- Holds the small stator of a speed sensor in the rear of a servo motor, and lets a fitter turn it for timing: 12° either way, then fixed.
- Stator stack: 59.8 mm outside, bonded sheets. It rests on a shoulder in a 60 mm seat, and its free face stands 0.4 mm above the seat's wall.
- The wall reaches 37.5 mm radius and has three M3 threads on a 34 mm radius, 120° apart. Hexagon standoffs, 5.5 mm across flats, screw into them and press on this part.
- The stator's end turns reach 26.9 mm radius and pass through the middle.
- Access to brake screws begins at 40.2 mm radius.
- Hall switches sit about 10 mm behind and should see little of the sensor's stray field.
- 3,000 a year.

Turning and clamping can share the same three studs if the ring has curved slots. Each slot is 3.4 mm wide for the 3 mm stud and runs 12° either way on the 34 mm radius. The standoffs' hexagons bridge the slots and press the ring down.

The ring touches the stack before it reaches the wall, because the stack stands 0.4 mm proud. Tightening therefore squeezes the stack against its shoulder. The ring is also bonded to the stack, so stator and slots turn together.

The bore is 56 mm: it laps the stack by 1.9 mm and clears the end turns by 1.1 mm. The outside is 79 mm, just inside the brake screws' access, and leaves 3.8 mm of metal outside the slots.

It is flat 2 mm S235, laser cut, tumbled and zinc plated. Mild steel also draws in stray field ahead of the Hall switches.

The model, in CadQuery:

```python
"""Clamp ring."""

import math

import cadquery as cq

POST_R = 34
POST_ANGLES = (90, 210, 330)
TIMING = 12  # the stator turns this far either way on the ring's slots
CLAMP_D, CLAMP_BORE, CLAMP_T, CLAMP_SLOT = 79, 56, 2, 3.4
outside = CLAMP_D
bore = CLAMP_BORE
thickness = CLAMP_T
slot = CLAMP_SLOT

disc = cq.Workplane("XY").circle(outside / 2).circle(bore / 2).extrude(thickness)

# One curved slot, centred on +X
c, s = math.cos(math.radians(TIMING)), math.sin(math.radians(TIMING))
inner, outer = POST_R - slot / 2, POST_R + slot / 2
tip_x, tip_y = POST_R * c - slot / 2 * s, POST_R * s + slot / 2 * c
timing_slot = (
    cq.Workplane("XY")
    .moveTo(inner * c, -inner * s)
    .threePointArc((inner, 0), (inner * c, inner * s))
    .threePointArc((tip_x, tip_y), (outer * c, outer * s))
    .threePointArc((outer, 0), (outer * c, -outer * s))
    .threePointArc((tip_x, -tip_y), (inner * c, -inner * s))
    .close()
    .extrude(thickness)
)

for angle in POST_ANGLES:
    disc = disc.cut(timing_slot.rotate((0, 0, 0), (0, 0, 1), angle))

result = disc
```
